In the neck of a robot's wrist, a bearing has to be kept in place and its grease kept in. One part should do both.

Distances are from the wrist centre, back along the neck.
- Wrist body: a 90.02 mm bore
- Bearing: 90 mm outside; its outer ring ends at 86.2
- Reducer carrier: a flat face at 200, which closes the bore's end round a central opening
- Shaft: 60 mm in diameter up to 98, where a 60 × 80 × 8 lip seal must run; further back a 50 mm sleeve turns

Bevel gears push the bearing toward the reducer with about 800 N at peak. Grease must not pass round the outside either. The wrist rolls as a whole, so nothing here may work loose. Yearly need: 400.

The gap from bearing to carrier is 113.8 mm, so the part is a sleeve that fills it exactly. The bearing's thrust passes straight through into the reducer. I turn it from C45 hollow bar.

Most of the outside is 89.9 mm and slides into the bore. Only the last 15 mm, at the reducer end, is 90.08 mm and presses in by 0.06 mm. The sleeve therefore goes most of the way by hand and can't rattle once home.

Inside it is 80 mm, which takes the lip seal and leaves 15 mm round the turning sleeve. A rib of 77 mm bore, from 96 to 104, stops the seal at the right depth on the shaft's 60 mm land.

An O-ring groove with an 86 mm floor closes the outside path. I put it over the rib, where 4.5 mm of wall remains under it instead of 3.

The model, in FreeCAD:

```python
"""Neck spacer."""

import FreeCAD as App
import Part
from FreeCAD import Vector

FOREARM_LENGTH = 1405  # along axis 4 to the wrist centre
SLIP = 0.02  # off a shaft under a keyed hub, and on the bore for the ring of a bearing that slides in
PILOT_PLAY = 0.1  # off the bearing's 90 mm, for the part of the outside that slides into the bore
NECK_BEARING_OD, NECK_BEARING_W = 90, 30.2
NECK_SEAL_OD = 80
EDGE = 0.5
ROLL_REDUCER_CARRIER_END = 65
SEAL_GAP = 2
COLLAR_X = 1140
WRIST_SEAT = COLLAR_X + ROLL_REDUCER_CARRIER_END - FOREARM_LENGTH
NECK_BEARING_X = -56
NECK_BEARING_END = NECK_BEARING_W - NECK_BEARING_X
NECK_SEAL_END = 98
SPACER_RING, SPACER_RING_Z, SPACER_BAND, SPACER_GRIP, NECK_SEAL_Z = (86, 2.5), 100, 15, 0.06, NECK_SEAL_END - SEAL_GAP
SPACER_GROOVE_T = 3.2

pilot = (NECK_BEARING_OD - PILOT_PLAY) / 2
band = (NECK_BEARING_OD + SLIP + SPACER_GRIP) / 2
groove = SPACER_RING[0] / 2
groove_z0 = SPACER_RING_Z - SPACER_GROOVE_T / 2
groove_z1 = groove_z0 + SPACER_GROOVE_T
bore = NECK_SEAL_OD / 2
lip, lip_end = (NECK_SEAL_OD - 3) / 2, 104
bottom, top = NECK_BEARING_END, -WRIST_SEAT

# Radius and z of the corners, each outer edge chamfered
outside = [
    (pilot - EDGE, bottom),
    (pilot, bottom + EDGE),
    (pilot, groove_z0),
    (groove, groove_z0),  # O-ring groove
    (groove, groove_z1),
    (pilot, groove_z1),
    (pilot, top - SPACER_BAND),
    (band, top - SPACER_BAND),
    (band, top - EDGE),
    (band - EDGE, top),
]
inside = [
    (bore + EDGE, bottom),
    (bore, bottom + EDGE),
    (bore, NECK_SEAL_Z),
    (lip + EDGE, NECK_SEAL_Z),
    (lip, NECK_SEAL_Z + EDGE),
    (lip, lip_end - EDGE),
    (lip + EDGE, lip_end),
    (bore, lip_end),
    (bore, top - EDGE),
    (bore + EDGE, top),
]

points = [Vector(r, 0, z) for r, z in outside + inside[::-1]]
profile = Part.Face(Part.makePolygon(points + points[:1]))
result = profile.revolve(Vector(0, 0, 0), Vector(0, 0, 1), 360)
Part.show(result)
```
